- Left upright of a stacker's moving mast. A fork carriage climbs inside it, and it climbs in a fixed rail itself.
- Datum: the rail's foot and its fore-and-aft centre.
- Carriage rollers: 88.9 mm diameter, 30 wide, 348 apart. The lower one's axis travels from 52 to 807, the upper one's from 400 to 1,155. Each pushes with about 15 kN, in opposite directions. Small side rollers run on the rail's inner face.
- On the outer face: two roller axles with 45 mm spigots, at 33 and 407, 5 forward of centre.
- A head plate sits on top. A tie plate under the foot must hold about 200 N·m of twist.
- Room: 61 across, between fixed rail and carriage; 65 forward and 73 back.
- 300 a year, dusty halls.

A calibrated mast section in S355 already has what the rollers need: a 120 × 45 mm channel, 15 mm thick, with a 90 mm track. That leaves 1.1 mm of play on the 88.9 mm rollers without any milling.

The roller pair bends the rail with 15 kN × 348 mm = 5.2 kN·m. At a bored section, about 73 cm³, this is 71 MPa.

The rail is sawn 1,205 mm long. The upper roller's rim reaches 1,155 + 44.5 = 1,199.5 mm, so it stays on its track to the end.

Two 45 mm bores go right through the web, so the axle spigots get its full 15 mm. They are bored to H7, and have a 0.5 mm lead-in. The lower one leaves 10.5 mm of steel above the foot.

For the tie plate there are two M8 threads in the foot, 98 mm apart. They sit in the corners where web and flanges meet, since only there is the metal thick enough around them.

The part in CadQuery (millimetres):

```python
"""Left inner rail."""

import math
import cadquery as cq

SIDES = (-1, 1)  # left, right
BULKHEAD_X = 334
BULKHEAD_T = 6
RAIL_WIDE, RAIL_DEEP, RAIL_T = 120, 45, 15
ROLLER_HIGH = 33.8
STUB_SPIGOT = (45, RAIL_T)
STUB_COLLAR = (55, 3)
STUB_LEAD = 0.5
ROLLER_SHIM, SIDE_PLAY = 1, 0.2  # the shims are chosen for each weldment
NEST = round(STUB_COLLAR[1] + ROLLER_SHIM + ROLLER_HIGH + SIDE_PLAY + RAIL_T)
OUTER_X, OUTER_Y = BULKHEAD_X + BULKHEAD_T + RAIL_WIDE / 2, 325
INNER_X, INNER_Y, INNER_Z, INNER_LONG = 405, OUTER_Y - NEST, 95, 1205  # lowered
MAST_ROLLER_Z = (128, 502)
FOOT_SCREW_D, FOOT_SCREWS = 8, [(INNER_X + s * 49, INNER_Y - 8) for s in SIDES]  # in both corners of a rail's end


def tan(degrees):
    return math.tan(math.radians(degrees))


def blind(d, depth):
    """A tapped hole going up from the origin, with the tap drill's run-on and point."""
    core, past = TAP_DRILL[d] / 2, depth + 0.7 * d
    return (
        cq.Workplane("XZ")
        .polyline([(0, 0), (d / 2, 0), (d / 2, depth), (core, depth), (core, past), (0, past + core * tan(31))])
        .close()
        .revolve(360, (0, 0), (0, 1))
    )


TAP_DRILL = {5: 4.2, 6: 5, 8: 6.8, 10: 8.5}


def rail_section():
    half = RAIL_WIDE / 2
    right = [(half, 0), (half, RAIL_DEEP), (half - RAIL_T, RAIL_DEEP), (half - RAIL_T, RAIL_T)]
    return right + [(-x, y) for x, y in reversed(right)]


def rail_stub_seats(side):
    return [(side * (INNER_X - OUTER_X), z - INNER_Z) for z in MAST_ROLLER_Z]


side = -1

rail = cq.Workplane("XY").polyline(rail_section()).close().extrude(INNER_LONG)

# Through the plate at each place, with a lead-in that also clears the spigot's root.
rail = (
    rail.copyWorkplane(cq.Workplane("XZ"))
    .pushPoints(rail_stub_seats(side))
    .hole(*STUB_SPIGOT)
    .faces("<Y")
    .edges("%CIRCLE")
    .chamfer(STUB_LEAD)
)

for x, y in FOOT_SCREWS:
    rail = rail.cut(blind(FOOT_SCREW_D, 18).translate((side * (INNER_X - x), INNER_Y - y, 0)))

result = rail
```
